This is the floor of a 300 mm wafer prealigner of at most 7.5 kg. Places are x/y in mm from the spindle axis, y to the rear, heights from the deck.

Deck: M6 bolts at -64/100.5, 73/100.5 and 4.5/-100.5; M6 levelling screws at -76/100.5, 85/100.5, -7/-100.5 and 16/-100.5.

On its top, at height 7, stand parts with M4 threads in their feet: column -10.75/87.5, 25.75/87.5; socket panel 35.8/-86.5, 65.2/-86.5; posts 76/-68.3, -76.5/18; lift drive -82.5/39, -82.5/71, 11.5/39, 11.5/71.

Two 10 mm guide shafts, also M4, at 25.7/57.3 and -37.7/-54.2 are located here, down to height 4.5.

M3 screws from above: board carrier 90.5/-25, 90.5/55; cable ties 40/23, -35/23.

Sheet covers: 184 mm square inside, centred on x 4.5, lower edges at height 5.

It is wiped with alcohol. 300 a year.

The plate rests on the deck and sets the place of every upright, so it is one flat piece, milled from 6061-T6 and anodised against alcohol. About 36,000 mm² by 7 mm is 250 cm³: 0.7 kg in aluminium, but 2 kg in steel, a quarter of the 7.5 kg allowed.

The M4 heads are 4 mm high and sink 4.2 mm into the underside, clear of the deck. That leaves 2.8 mm of plate under each head. The guide shafts stand in 10 mm seats 2.5 mm deep. Their screws have low heads in 2.4 mm recesses, which keeps a 2.1 mm web between the two.

Round the edge the plate steps down to 5 mm. The covers stand on this rim and close round a 183.6 mm square with 0.2 mm of play on each side.

Three ears reach beyond the 187 mm body, one at the front and two at the rear, where the deck bolts are.

The part in FreeCAD (millimetres):

```python
"""Base plate."""

import math

import FreeCAD as App
import Part
from FreeCAD import Vector

BODY, BODY_X, BODY_R = 187, 4.5, 10
BASE_Z, RIM_Z = 7, 5
COVER_T, COVER_INSET = 1.2, 0.3
SKIN = BODY / 2 - COVER_INSET
WALL = SKIN - COVER_T
COVER_SEAT = WALL - 0.2
COVER_SEAT_R = 8.5
FOOT_Y, FOOT_HOLE_Y = 107.5, 100.5
BASE_HALF = [  # about the body's middle
    (17, -FOOT_Y, 3), (23, -BODY / 2, 6), (BODY / 2, -BODY / 2, BODY_R), (BODY / 2, 85.5, BODY_R), (86, FOOT_Y, 4), (61, FOOT_Y, 4), (55, BODY / 2, 6),
]
MOUNT_HOLES = [*[(BODY_X + s * 68.5, FOOT_HOLE_Y) for s in (-1, 1)], (BODY_X, -FOOT_HOLE_Y)]  # ISO 273, for M6
JACK_HOLES = [(BODY_X + s * x, y) for x, y in ((80.5, FOOT_HOLE_Y), (11.5, -FOOT_HOLE_Y)) for s in (-1, 1)]  # M6, for the levelling screws
COLUMN_X = 7.5
COLUMN_T = 9
COLUMN_PITCH = 36.5
COLUMN_FOOT = [(COLUMN_X + s * COLUMN_PITCH / 2, WALL - COLUMN_T / 2) for s in (-1, 1)]
PANEL_X = 50.5
PANEL_ENDS = [(PANEL_X + s * 14.7, -86.5) for s in (-1, 1)]
SQUARE_POST = (-76.5, 18)
ROUND_POST = (76, -68.3)
CARRIER_TOP = (90.5, -64.3)
CARRIER_FOOT = [(CARRIER_TOP[0], y) for y in (-25, 55)]
SHAFTS, SHAFT_D = [(25.7, 57.3), (-37.7, -54.2)], 10
SHAFT_SEAT = 2.5
SHAFT_SCREW_SUNK = 2.4
BALL_SCREW = (-5, 55)
BRIDGE_ENDS = (-81, 20)
BRIDGE_LEG = 7
BRIDGE_FOOT = [(BALL_SCREW[0] + x, BALL_SCREW[1] + y) for x in (BRIDGE_ENDS[0] + BRIDGE_LEG / 2, BRIDGE_ENDS[1] - BRIDGE_LEG / 2) for y in (-16, 16)]
FLOOR_TIES = [(40, 23), (-35, 23)]
CLEAR = {1.6: 1.8, 2: 2.4, 2.5: 2.9, 3: 3.4, 4: 4.5, 6: 6.6}
RECESS = {1.6: 3.3, 2: 4.2, 2.5: 4.8, 3: 6.3, 4: 8}
SUNK = {3: 3.2, 4: 4.2}
UP = Vector(0, 0, 1)
DOWN = Vector(0, 0, -1)


def about(points, origin):
    return [(a - origin[0], b - origin[1], *rest) for a, b, *rest in points]


def both_sides(half):
    """An outline from its right half."""
    return half + [(-x, *rest) for x, *rest in reversed(half)]


def at_z(points, z):
    return [Vector(x, y, z) for x, y in points]


def outline(corners, z):
    """A closed face through corners (a, b, radius)."""
    points = at_z([c[:2] for c in corners], z)
    arcs = []
    for i, corner in enumerate(points):
        radius = corners[i][2]
        back = (points[i - 1] - corner).normalize()
        ahead = (points[(i + 1) % len(points)] - corner).normalize()
        half_angle = back.getAngle(ahead) / 2
        setback = radius / math.tan(half_angle)
        inward = (back + ahead).normalize()
        middle = corner + inward * (radius / math.sin(half_angle) - radius)
        arcs.append((corner + back * setback, middle, corner + ahead * setback))
    edges = []
    for i, (start, middle, end) in enumerate(arcs):
        edges.append(Part.Arc(start, middle, end).toShape())
        edges.append(Part.LineSegment(end, arcs[(i + 1) % len(arcs)][0]).toShape())
    return Part.Face(Part.Wire(edges))


def slab(corners, start, end):
    return outline(corners, start).extrude(Vector(0, 0, end - start))


def oblong(across, along, r):
    return [(across[i], along[k], r) for i, k in ((0, 0), (1, 0), (1, 1), (0, 1))]


def drill(shape, points, way, d, depth):
    return shape.cut([Part.makeCylinder(d / 2, depth, p, way) for p in points])


def counterbore(shape, points, way, m, sunk, depth):
    shape = drill(shape, points, way, RECESS[m], sunk)
    return drill(shape, points, way, CLEAR[m], depth)


BASE_SCREWS = [*COLUMN_FOOT, *PANEL_ENDS, ROUND_POST, SQUARE_POST]


def square_of_body(half, zs, r):
    return slab(oblong((BODY_X - half, BODY_X + half), (-half, half), r), *zs)


plate = slab(about(both_sides(BASE_HALF), (-BODY_X, 0)), 0, RIM_Z)
plate = plate.fuse(square_of_body(COVER_SEAT, (RIM_Z, BASE_Z), COVER_SEAT_R)).removeSplitter()
plate = drill(plate, at_z(MOUNT_HOLES, 0), UP, CLEAR[6], RIM_Z)
plate = drill(plate, at_z(JACK_HOLES, 0), UP, 6, RIM_Z)
plate = counterbore(plate, at_z(BASE_SCREWS + BRIDGE_FOOT, 0), UP, 4, SUNK[4], BASE_Z)
plate = counterbore(plate, at_z(SHAFTS, 0), UP, 4, SHAFT_SCREW_SUNK, BASE_Z)
plate = drill(plate, at_z(SHAFTS, BASE_Z), DOWN, SHAFT_D, SHAFT_SEAT)
plate = drill(plate, at_z(CARRIER_FOOT + FLOOR_TIES, 0), UP, 3, BASE_Z)

result = plate
Part.show(result)
```
